- Function: collects charge on the upper jaw of a finger-bend sensor, each time the jaw rolls on to the lower one.
- Datum: the jaw's hinge line, in the middle of its width.
- The jaw's underside is 14.5 mm wide, flat to 27 mm from the hinge, and rises forward at 39 degrees. The electrode is stuck to it.
- The lower jaw carries an insulating film 13 mm wide, from 3.5 to 19 mm in front of the hinge. The film covers the lower electrode, all but its tab: 3.6 mm wide and bare, it runs back past the hinge, 7 mm beside this one's, centre to centre. This electrode must never touch the lower electrode or its tab.
- A window 4 mm wide, centred 3.5 mm to one side, leads up through the 1 mm jaw at the hinge.
- The terminal is on top, 4 mm behind the hinge and 3.5 mm to the same side: an M1.6 screw with a ring 4.6 mm across. It clamps ring and cloth on a brass insert 2.6 mm across, level with the jaw's top. A second terminal sits 7 mm beside it.
- The hinge flexes with every bend. Sweat is likely.
- 200 a year.

Conductive cloth suits a contact that flexes at its root, where solid foil would crease. This is nickel-plated cloth tape, 0.1 mm thick, cut flat by laser and stuck on before the fork is closed.

The working face is 10.6 mm wide, so the 13 mm film overlaps it by 1.2 mm a side. It begins 5.5 mm from the hinge, 2 mm inside the film's edge, and runs to 23 mm.

Only a 3.6 mm tab continues to the hinge, 3.4 mm clear of the lower electrode's tab. It has 0.2 mm a side in the window and turns back on a 1 mm radius, which avoids a sharp fold.

The tab ends in a 4.8 mm eye with a 1.7 mm hole. That covers the terminal's whole ring and still leaves 2.2 mm to an equal eye on the next terminal. The tape's sticky side faces the ring, so its bare side makes the contact, on the brass insert.

The part in CadQuery (millimetres):

```python
"""Short jaw electrode, bent as in place. x runs forward and z up; the hinge line is at x = 0, z = 5.5, and its middle at y = 0."""

import math
import cadquery as cq

STRIP_T = 1
JAW_ANGLE = 39
SEAT_H = 5
CLOTH_T = 0.1
CLOTH_W, CLOTH_TAB_W, CLOTH_TAB_END, CLOTH_EYE_D, CLOTH_BEND_R = 10.6, 3.6, 1.4, 4.8, 1
LINING_START, LINING_END = 5.5, 23
TERMINAL_X, TERMINAL_Y, TERMINAL_HOLE = 3.5, -4, 1.7
TAB_Z = SEAT_H + STRIP_T + CLOTH_T / 2
TAB_END = TERMINAL_Y - CLOTH_TAB_END


def polar(radius, angle, start=(0, 0)):
    a = math.radians(angle)
    return start[0] + radius * math.cos(a), start[1] + radius * math.sin(a)


# Points in x and z along the middle of the cloth
under = polar((STRIP_T + CLOTH_T) / 2, JAW_ANGLE - 90, (0, SEAT_H + STRIP_T / 2))
corner = polar((TAB_Z - under[1]) / math.sin(math.radians(JAW_ANGLE)), JAW_ANGLE, under)
turn = (corner[0] - CLOTH_BEND_R * math.tan(math.radians(JAW_ANGLE / 2)), corner[1] + CLOTH_BEND_R)
tip = polar(LINING_END, JAW_ANGLE, under)

# Wide face under the jaw
along = polar(1, JAW_ANGLE)
face = (
    cq.Workplane(cq.Plane(origin=(under[0], 0, under[1]), xDir=(0, 1, 0), normal=(along[0], 0, along[1])))
    .workplane(offset=LINING_START)
    .rect(CLOTH_W, CLOTH_T)
    .extrude(LINING_END - LINING_START)
)

# Narrow tab, bent level at the terminal
outer_r = CLOTH_BEND_R + CLOTH_T / 2
inner_r = CLOTH_BEND_R - CLOTH_T / 2
tab = (
    cq.Workplane("XZ", origin=(0, TERMINAL_X, 0))
    .moveTo(TAB_END, TAB_Z - CLOTH_T / 2)
    .lineTo(*polar(outer_r, -90, turn))
    .threePointArc(polar(outer_r, JAW_ANGLE / 2 - 90, turn), polar(outer_r, JAW_ANGLE - 90, turn))
    .lineTo(*polar(CLOTH_T / 2, JAW_ANGLE - 90, tip))
    .lineTo(*polar(CLOTH_T / 2, JAW_ANGLE + 90, tip))
    .lineTo(*polar(inner_r, JAW_ANGLE - 90, turn))
    .threePointArc(polar(inner_r, JAW_ANGLE / 2 - 90, turn), polar(inner_r, -90, turn))
    .lineTo(TAB_END, TAB_Z + CLOTH_T / 2)
    .close()
    .extrude(CLOTH_TAB_W / 2, both=True)
)

# Eye for the terminal screw
terminal = cq.Workplane("XY", origin=(TERMINAL_Y, TERMINAL_X, TAB_Z))
eye = terminal.circle(CLOTH_EYE_D / 2).extrude(CLOTH_T / 2, both=True)
hole = (
    cq.Workplane("XY", origin=(TERMINAL_Y, TERMINAL_X, TAB_Z))
    .circle(TERMINAL_HOLE / 2)
    .extrude(STRIP_T / 2, both=True)
)

result = face.union(tab).union(eye).cut(hole)
```
